Customers bolt their grippers to this part, the last one of the robot. Its tool side is fixed: a 54 H7 recess 4 mm deep, seven M5 threads and one 5 H7 pin hole, equally spaced on a 65 mm circle, and a clear 50 mm hole for hoses.

Start from the front face of the wrist bearing and measure forward. The tool face lies at 23 mm. The bearing's inner ring has a 55 mm bore, free for 10 mm behind that face, and eight M5 threads on a 65 mm circle. A fixed plate surrounds your part: it holds a lip seal 80 × 95 × 7 from 3 to 10 mm, and has a recess of 118 mm from 11 to 16 mm, open to the front. In the plate's front face is a 4 mm slot for a setting key, which should find its partner on your part. At zero the pin hole lies opposite that slot.

Loads: 10 kg, 56 N m of tilt and 30 N m of twist at peak. Dust and splashes; grippers are changed often. We need 400 a year.

Two sets of eight holes share one 65 mm circle, so the eight screws into the bearing sit midway between the customer's. Their heads are sunk 6 mm in 9 mm counterbores, below the tool face. That leaves only 1 mm of wall toward the 54 mm recess, one reason for steel. Tempered 42CrMo4 also stands frequent gripper changes in its M5 threads, which are 9 mm deep.

The part is turned from hollow bar. A 54.98 mm pilot, 5 mm long, centres it in the bearing. An 80 mm journal behind the face carries the lip seal. A free lip is 1 to 2 mm smaller than its shaft, so 78 to 79 mm wide. A rear edge with only a 0.5 mm chamfer, 79 mm wide, could fold or cut it as the flange goes in. The journal therefore starts with a lead-in 3 mm long at 30° to the axis, down to 76.5 mm, and rounded by 1 mm where it meets the journal at the seal's rear face. In front of that, a 114 mm disc, 4 mm thick, lies flush in the plate's recess and shields the seal from direct splashes. A 78 mm hub brings the tool face forward.

At 6 kN each, the eight screws hold 8 × 6,000 × 0.15 × 0.0325 = 234 N m by friction, against 30 N m. A 4 mm slot in the disc's rim meets the plate's for setting zero. The steel is left bare, so a film of oil has to keep rust off.

CAD program (CadQuery, mm):

```python
"""Tool flange. Forward is -y: the bearing's front face lies at y = -87, and the tool face at y = -110."""

import math
import cadquery as cq

FLANGE_REACH = 110
ZERO_KEY = 4
LINER_BORE = 50
ROLLER_RING, ROLLER_TOP = (55, 120, 15), -72  # crossed-roller ring with mounting holes
ROLLER_FOOT = ROLLER_TOP - ROLLER_RING[2]
FLANGE_SEAL = (80, 95, 7)
SEAL_LEAD, LEAD_SLOPE, LEAD_EDGE = 3, 30, 1  # the cone that enters the seal's lip: its length, degrees from the axis, and the radius where it meets the journal
PLATE_FACE = -103
DISC_D = 114
CHAMFER = 0.5


def ring(pcd, count, start=0):
    angles = [math.radians(start + 360 * k / count) for k in range(count)]
    return [(pcd / 2 * math.cos(a), pcd / 2 * math.sin(a)) for a in angles]


FLANGE_SPOTS = ring(65, 8, 22.5)
TOOL_SPOTS = ring(65, 8, 90)  # the first is the dowel's, the others are tapped


def turn(profile):
    """Revolves a profile of (diameter, level) about the y axis."""
    return (
        cq.Workplane("XY")
        .polyline([(d / 2, level) for d, level in profile])
        .close()
        .revolve(360, (0, 0, 0), (0, 1, 0))
    )


def blind_hole(d, depth, drill, drill_depth):
    """A tapped or reamed hole in the tool face, with the drill's deeper end and its tip."""
    top = -FLANGE_REACH
    return turn([
        (0, top),
        (d, top),
        (d, top + depth),
        (drill, top + depth),
        (drill, top + drill_depth),
        (0, top + drill_depth + 0.182 * drill),
    ])


def make_tool_flange():
    """Turned, with the lead-in for the seal, then drilled."""
    c, front, back = CHAMFER, -FLANGE_REACH, ROLLER_FOOT + 5
    d, end, grow = FLANGE_SEAL[0], ROLLER_FOOT - SEAL_LEAD, 2 * math.tan(math.radians(LEAD_SLOPE))
    spigot = ROLLER_RING[0] - 0.02

    outside = [
        (78 - 2 * c, front), (78, front + c), (78, PLATE_FACE),
        (DISC_D - 2 * c, PLATE_FACE), (DISC_D, PLATE_FACE + c), (DISC_D, -99 - c), (DISC_D - 2 * c, -99),
        (d, -99), (d, end), (d - SEAL_LEAD * grow, ROLLER_FOOT),
        (spigot, ROLLER_FOOT), (spigot, back - c), (spigot - 2 * c, back),
    ]
    inside = [
        (54 + 2 * c, front), (54, front + c), (54, front + 4),
        (LINER_BORE + 2 * c, front + 4), (LINER_BORE, front + 4 + c),
        (LINER_BORE, back - c), (LINER_BORE + 2 * c, back),
    ]
    flange = (
        turn(outside + inside[::-1])
        .edges()
        .filter(lambda e: e.geomType() == "CIRCLE" and abs(e.Center().y - end) < 1e-4)
        .fillet(LEAD_EDGE)
    )

    flange = (
        flange.copyWorkplane(cq.Workplane("XZ", origin=(0, front, 0)))
        .pushPoints(FLANGE_SPOTS)
        .cboreHole(5.5, 9, 6)
    )

    tap = blind_hole(5, 9, 4.2, 11)
    for x, z in TOOL_SPOTS[1:]:
        flange = flange.cut(tap.translate((x, 0, z)))
    x, z = TOOL_SPOTS[0]
    flange = flange.cut(blind_hole(5, 7, 4.8, 8.5).translate((x, 0, z)))

    # An end mill's width, from beyond the disc's rim to 50 from the axis
    outer, inner = DISC_D / 2 + 1, 50
    zero = (
        cq.Workplane("XZ", origin=(0, PLATE_FACE, 0))
        .center(0, -(outer + inner) / 2)
        .slot2D(outer - inner + ZERO_KEY, ZERO_KEY, 90)
        .extrude(-2.5)
    )
    return flange.cut(zero)


result = make_tool_flange()
```
